Four hardened 50 mm posts align the two halves of a press tool, entering the upper half at up to 60 strokes a minute. Each runs in a replaceable sleeve held in a cast-iron housing with a 60 mm bore, 77 mm deep; the sleeve goes in from the housing's foot, and the post arrives at the opposite end. The running clearance should be 0.03 to 0.05 mm on the diameter. Lubrication is by grease at service, with no feed line. Forty-eight are used a year, and no fastener may be needed to keep them in.

Interference holds the sleeve: the outside is 60.05 mm in a 60 mm bore. Pressing it in closes the bore by about 0.02 mm, so I grind that to 50.06 mm to finish at 50.04 mm, which gives 0.04 mm on the post.

100Cr6 tube, turned, hardened to 60 HRC and ground, suits a sliding fit against a hard post. The wall is 5 mm. The sleeve fills the full 77 mm of the housing, for the longest guidance.

The end that meets the post has a 2 mm chamfer in the bore to lead it in. The same end has a 0.5 mm chamfer outside, because it also goes first into the housing. Three grooves, 3 mm wide and 0.5 mm deep, hold grease. They lie 8, 18 and 28 mm from the foot, deep in the bore, which leaves the entry half plain.

CAD program (CadQuery, mm):

```python
"""Liner."""

import cadquery as cq

GROOVE_DEPTH = 0.5
EDGE = 0.5
LINER_BORE = 50.06
LINER_D = 60
LINER_PRESS = 0.05
LINER_LEAD = 2  # chamfer at the mouth
LINER_GROOVES, LINER_GROOVE_W = [8, 18, 28], 3  # they hold the grease
BOSS_H = 77


def bore_profile(d, length, lead=EDGE):
    return [(d + 2 * lead, length), (d, length - lead), (d, EDGE), (d + 2 * EDGE, 0)]


LINER_PROFILE = [(LINER_D + LINER_PRESS, 0), (LINER_D + LINER_PRESS, BOSS_H - EDGE), (LINER_D - 2 * EDGE, BOSS_H)]


def turned(profile):
    """A solid of revolution about z, from (diameter, z) corners."""
    return (
        cq.Workplane("XZ")
        .polyline([(d / 2, z) for d, z in profile])
        .close()
        .revolve(360, (0, 0, 0), (0, 1, 0))
    )


liner = turned(LINER_PROFILE + bore_profile(LINER_BORE, BOSS_H, LINER_LEAD))
for z in LINER_GROOVES:
    groove = cq.Workplane("XY", origin=(0, 0, z)).cylinder(LINER_GROOVE_W, LINER_BORE / 2 + GROOVE_DEPTH)
    liner = liner.cut(groove)

result = liner
```
